- One of five equal springs that give a chest expander its resistance; users remove some to lighten it.
- Each end hangs in a clip whose hook is strip, 3.5 mm wide and 0.8 mm thick.
- Springs lie side by side at 21 mm centres.
- Pull: 30 to 50 N at 1,000 mm of stretch. Tall users reach 1,100 mm, and 10,000 such pulls are wanted.
- At rest: up to 350 mm long over its ends, and not floppy.
- Nothing guides it or limits the stretch except the user's arms.
- Dry rooms; 250,000 a year.

A long stretch from a short rest length calls for many fine turns. I use 232 close-wound turns of 1.2 mm spring wire, 15 mm across: a 278 mm body, about 291 mm over the eyes. The rate is 0.037 N/mm. With some 3 N of tension wound in, which keeps the coils shut at rest, it pulls 40 N at 1,000 mm and 44 N at 1,100 mm. The coils then bear 8 x 44 x 13.8 / (π x 1.2³), about 890 MPa, or 40% of the wire's 2,200 MPa.

A full-width hook would bend at about 1,780 MPa, so 18 turns at each end cone down to a small eye of 3.6 mm mean radius. That halves the lever and the stress, and the clip's hook still passes through.

The spring coiler makes eye, cone and body in one run, followed by stress relief, plating and baking. The 10,000 pulls need a test.

The model, in CadQuery:

```python
"""Main spring."""

from math import atan2, cos, degrees, hypot, radians, sin
import cadquery as cq

MAIN_D, MAIN_TIP_D = 15, 6.5
MAIN_WIRE, MAIN_TURNS, CONE_TURNS = 1.2, 232, 18
ELBOW_R, EYE_TAIL = 2 * MAIN_WIRE, 1.8  # the last coil turns up into the eye
TIP_R = (MAIN_TIP_D - MAIN_WIRE) / 2
EYE_R, EYE_LAG = hypot(TIP_R, ELBOW_R), degrees(atan2(ELBOW_R, TIP_R))
MAIN_L = (MAIN_TURNS - EYE_LAG / 180) * MAIN_WIRE


def coil_r(turns):
    """A main spring's mean radius so many turns from its tip: the cone runs smoothly into the body."""
    return TIP_R + (MAIN_D - MAIN_TIP_D) / 2 * (1 - (1 - turns / CONE_TURNS) ** 2)


half, cone = MAIN_WIRE / 2, [(coil_r(turns), turns * MAIN_WIRE) for turns in (-0.5, CONE_TURNS / 2, CONE_TURNS)]
inner, outer = [[(r + side, z) for r, z in cone] for side in (-half, half)]
spring = (
    cq.Workplane("XZ")
    .moveTo(*inner[0])
    .threePointArc(inner[1], inner[2])
    .lineTo(MAIN_D / 2 - MAIN_WIRE, MAIN_L / 2)
    .lineTo(MAIN_D / 2, MAIN_L / 2)
    .lineTo(*outer[2])
    .threePointArc(outer[1], outer[0])
    .close()
    .revolve(360, (0, 0, 0), (0, 1, 0))
    .mirror("XY", (0, 0, MAIN_L / 2), union=True)
)

# Eyes, shut to less than the clip's thickness
for way, z in ((-1, 0), (1, MAIN_L)):
    top = z + way * ELBOW_R
    lag = radians(-way * EYE_LAG)
    tail = cq.Vector(-EYE_R, 0, top - way * EYE_TAIL)
    left, right = cq.Vector(-EYE_R, 0, top), cq.Vector(EYE_R, 0, top)
    coil_end = cq.Vector(TIP_R * cos(lag), TIP_R * sin(lag), z)
    eye = cq.Wire.assembleEdges(
        [
            cq.Edge.makeLine(tail, left),
            cq.Edge.makeThreePointArc(left, cq.Vector(0, 0, top + way * EYE_R), right),
            cq.Edge.makeTangentArc(right, cq.Vector(0, 0, -way), coil_end),
        ]
    )
    spring = spring.union(
        cq.Workplane("XY", origin=tail.toTuple()).circle(half).sweep(eye, transition="transformed")
    )

result = spring
```
